Two of these guides lie on the deck of a bottle filler and carry its tray 300 mm fore and aft; each bears half of 9.1 kg, about 45 N, through two 24 mm V-tyred wheels 170 mm apart, whose axles stand 20.35 mm to the side of the guide's centre line and whose tyres run 10 mm above the deck. From the guide's middle, M4 threads wait in the deck at -242, 0 and +242 mm, and end stops on 10 mm long M5 nuts for 20-series slots sit on top at -256 and +256 mm, while the tray's plate runs between these stops with its underside 23.5 mm above the deck. Perfume may drip on it, and 120 are needed a year.

The wheels want a V-groove at 10 mm height and the stops want a slot on top. A 20 x 20 V-slot extrusion in 6063-T6 has both, so the guide needs only sawing and three holes.

The outer ends of the stop nuts lie 261 mm from the middle. A length of 550 mm leaves 14 mm beyond them, and the wheels' furthest contact, at 235 mm, is well inside.

The fixing screws are the tight point. The tray's plate clears the extrusion's top by 3.5 mm, and an M4 cap head is 4 mm high, so a head on top would be hit. Each hole is therefore counterbored 7.5 mm wide down to the slot's floor, 6.1 mm deep. The head then ends 2.1 mm below the top. The full length rests on the deck, so bending under 45 N is no concern.

CAD program (FreeCAD, mm):

```python
"""Rail, along y; the origin lies in its middle, 10 mm above the deck."""

import FreeCAD as App
import Part
from FreeCAD import Vector

CLEAR = {3: 3.4, 4: 4.5, 5: 5.5}  # clearance holes by thread
CELL, SLOT_LIP, SLOT_DEPTH, SLOT_MOUTH, PORT_D = 20, 1.8, 6.1, 6.2, 4.2
RAIL_LENGTH = 550
RAIL_SCREW_PITCH = 242
COUNTERBORE = (7.5, 4)


def v_slot(length):
    """20-series V-slot extrusion, one cell high, centred along y."""
    lip, core = CELL / 2 - SLOT_LIP, CELL / 2 - SLOT_DEPTH
    half = [(CELL / 2, SLOT_MOUTH / 2 + 1.5), (CELL / 2 - 1.5, SLOT_MOUTH / 2), (lip, SLOT_MOUTH / 2), (lip, 5.5), (6.6, 5.5), (core, 2.8)]
    corners = half + [(x, -z) for x, z in half[::-1]]
    points = [Vector(x, -length / 2, z) for x, z in corners]
    slot = Part.Face(Part.makePolygon(points + points[:1])).extrude(Vector(0, length, 0))

    bar = Part.makeBox(CELL, length, CELL, Vector(-CELL / 2, -length / 2, -CELL / 2))
    bar = bar.makeFillet(1.5, [e for e in bar.Edges if abs(e.Length - length) < 1e-6])
    port = Part.makeCylinder(PORT_D / 2, length, Vector(0, -length / 2, 0), Vector(0, 1, 0))
    slots = [slot.rotated(Vector(0, 0, 0), Vector(0, 1, 0), a) for a in (0, 90, 180, 270)]
    return bar.cut([port] + slots)


rail = v_slot(RAIL_LENGTH)
for y in (-RAIL_SCREW_PITCH, 0, RAIL_SCREW_PITCH):
    hole = Part.makeCylinder(CLEAR[4] / 2, CELL, Vector(0, y, -CELL / 2))
    counterbore = Part.makeCylinder(COUNTERBORE[0] / 2, SLOT_DEPTH, Vector(0, y, CELL / 2 - SLOT_DEPTH))
    rail = rail.cut(hole.fuse(counterbore))

result = rail.removeSplitter()
Part.show(result)
```
